A toy lizard needs a forked red tongue that shows in front of its closed mouth. Children will bend it and pull it, and it must not poke them.

Measure from the neck pivot, y negative toward the snout, z up from the floor. The upper head has a round boss, 3.4 mm across at its tip, on the centre line at y = −29.4. It comes down to z = 7 and meets a 5.8 mm post of the jaw there; a screw joins the two. The mouth is a slot 5.8 mm wide between y = −40 and −33, from z = 7 up to 8.7. The snout ends at y = −37.7. Behind the slot there is room 6 mm to each side.

We need 100,000 a year.

A stiff tongue would poke and snap, so this one is moulded in red TPE. It needs no fastener of its own: a 3.15 mm hole stretches over the 3.4 mm boss, and the jaw's post closes it from below. Pulling it out means tearing the root, so I keep at least 1.4 mm of material round the hole.

In the slot the tongue is 5.2 mm wide, which leaves 0.3 mm on each side, and it is 1.7 mm thick to fill the height. Outside it widens to about 7 mm and ends about 7 mm ahead of the snout, with a fork about 3.4 mm deep. The outline's corners are rounded by 0.45 mm and the upper edge by 0.4 mm.

The flat underside lets the whole shape lie in one mould half. The pull that it bears is still to be tested.

CAD program (build123d, mm):

```python
"""Tongue."""

from build123d import *

SOFT_GRIP = 0.25
LIP_Z = 7
TONGUE, TONGUE_T = [(0, -26.2), (2.2, -26.6), (3.2, -29.4), (2.6, -33), (2.6, -38.4), (3.5, -44.6), (2.2, -45), (0, -41)], 1.7
HEAD_SCREWS_Y = (-29.4, -11.6)
HEAD_BOSS_D = 3.4


def both_sides(half):
    """An outline or a set of corners from its left half."""
    return [*half, *[(-x, *rest) for x, *rest in reversed(half) if x]]


with BuildPart() as tongue:
    with BuildSketch(Plane.XY.offset(LIP_Z)) as outline:
        Polygon(*reversed(both_sides(TONGUE)), align=None)
        fillet(outline.vertices(), 0.45)
        with Locations((0, HEAD_SCREWS_Y[0])):
            Circle((HEAD_BOSS_D - SOFT_GRIP) / 2, mode=Mode.SUBTRACT)  # on the head's front boss
    extrude(amount=TONGUE_T, dir=(0, 0, 1))
    fillet(tongue.faces().sort_by(Axis.Z)[-1].outer_wire().edges(), 0.4)

result = tongue.part
```
